A drone's two hinged blades lie on a hub and need a removable cap. The user takes it off with a small screwdriver to change a broken blade. Heights are from the top of the hub's central stem, which is 3.4 mm across and has a 1.1 mm screw hole.

- Blade posts: 3.0 mm across, 6 mm either side of the stem, with their tips at 1.3.
- Blade roots: 5.6 mm wide, top faces at 0.3. They must stay free to swing.
- Screw: 1.4 x 4 mm, tapping, head 2.7 mm across and 1.2 high.
- Each blade pulls its post outward with about 8 N at 8,400 rpm, and the cap shares that with the hub.
- Another arm passes over at height 2.5 when the drone is folded.
- 800,000 a year.

The cap has two jobs: keep the blades from lifting off, and steady the free ends of the posts. A plain plate with blind sockets does both, and one central screw is enough because the posts stop it turning. Moulded ABS keeps it light.

It is 18.8 x 7 mm and 1.9 mm thick. The sockets are 3.1 mm across and 1.0 deep, with 0.9 mm of plate left above them, so from outside only the screw shows. Each takes at most about half of its blade's 8 N, and only once the post has leaned outward through its 0.05 mm of play; the hub carries the rest.

A 4.8 mm boss stands 0.4 mm below the plate and lands on the hub's stem. The screw therefore clamps boss to stem and leaves the blade roots 0.1 mm free. The posts reach 0.9 mm into the plate. Sockets only that deep would meet the post tips at height 1.3 with no gap, and a post moulded slightly long would take the screw's pull before the boss did. At 1.0 mm deep, their floors stay 0.1 mm clear of the tips. The head sinks into a 3.0 mm counterbore, 1.4 mm deep, over a 0.9 mm floor. The top face ends at height 2.3, under the passing arm, and its edges are rounded by 0.4 mm.

CAD program (build123d, mm):

```python
"""Clamp plate. The top plate. It caps both posts; with its screw out it lifts off, and so do the blades.
Built down from its top face at z = 0; the top of the hub's stem, from which the brief measures heights, is at z = -2.3."""

import math
from types import SimpleNamespace as Sizes
from build123d import *

SMALL = Sizes(d=1.4, pilot=1.1, clear=1.6, head=2.7, sunk=3.0)
HUB = Sizes(long=18.8, wide=7, plate=1.9, gap=3.2, base=1.2, pivot=6, post=3, socket=0.9, stem=3.4, seat=1.4, boss=2.3)


def slope(degrees):
    return math.tan(math.radians(degrees))


def outline(corners, z=0, inset=0):
    """The wire through anticlockwise corners (x, y, radius), moved inward by inset."""
    spots, runs = [Vector(x, y, z) for x, y, _ in corners], []
    for k, (spot, (_, _, radius)) in enumerate(zip(spots, corners)):
        come, go = (spot - spots[k - 1]).normalized(), (spots[(k + 1) % len(spots)] - spot).normalized()
        inward = Vector(0, 0, 1).cross(come + go) / (1 + come.dot(go))
        spot, turn = spot + inward * inset, math.atan2(come.cross(go).Z, come.dot(go))
        if radius:
            radius = max(radius - math.copysign(1, turn) * inset, 0.2)
            leg, rise = radius * math.tan(abs(turn) / 2), radius * (1 / math.cos(turn / 2) - 1)
            runs.append((spot - come * leg, spot + (go - come).normalized() * rise, spot + go * leg))
        else:
            runs.append((spot,))
    edges = []
    for run, following in zip(runs, runs[1:] + runs[:1]):
        edges += [Edge.make_three_point_arc(*run)] if len(run) == 3 else []
        edges.append(Edge.make_line(run[-1], following[0]))
    return Wire(edges)


def peg(d, z0, z1, at=(0, 0), draft=0):
    """A round boss or core pin, d across at z0, narrowing toward z1 by draft."""
    plane, long = Plane((at[0], at[1], z0), x_dir=(1, 0, 0), z_dir=(0, 0, z1 - z0)), abs(z1 - z0)
    return Solid.make_cone(d / 2, d / 2 - long * slope(draft), long, plane) if draft else Solid.make_cylinder(d / 2, long, plane)


def blended(points):
    """The face within points (u, v), or (u, v, radius) at a rounded corner."""
    return Face(outline([(*point, 0)[:3] for point in points]))


def turned(profile):
    """A profile of (radius, z) revolved about z."""
    return Solid.revolve(Plane.XZ * blended(profile), 360, Axis.Z)


def blade_pivots():
    return [(HUB.pivot, 0), (-HUB.pivot, 0)]


r, deep = HUB.post / 2 + 0.05, HUB.socket + 0.1  # the posts reach HUB.socket into the plate; the gap over them lets the boss land first
with BuildPart() as plate:
    with BuildSketch():
        SlotOverall(HUB.long, HUB.wide)
    extrude(amount=-HUB.plate)
    fillet(plate.faces().sort_by(Axis.Z)[-1].edges(), 0.4)
    add(peg(SMALL.sunk + 1.8, -HUB.plate, -HUB.boss))
    add([peg(SMALL.sunk, 0, -HUB.seat), peg(SMALL.clear, 0, -HUB.boss)], mode=Mode.SUBTRACT)
    with Locations(*((*at, -HUB.plate) for at in blade_pivots())):
        add(turned([(0, 0), (r + 0.2, 0), (r, 0.2), (r, deep), (0, deep)]), mode=Mode.SUBTRACT)

result = plate.part
```
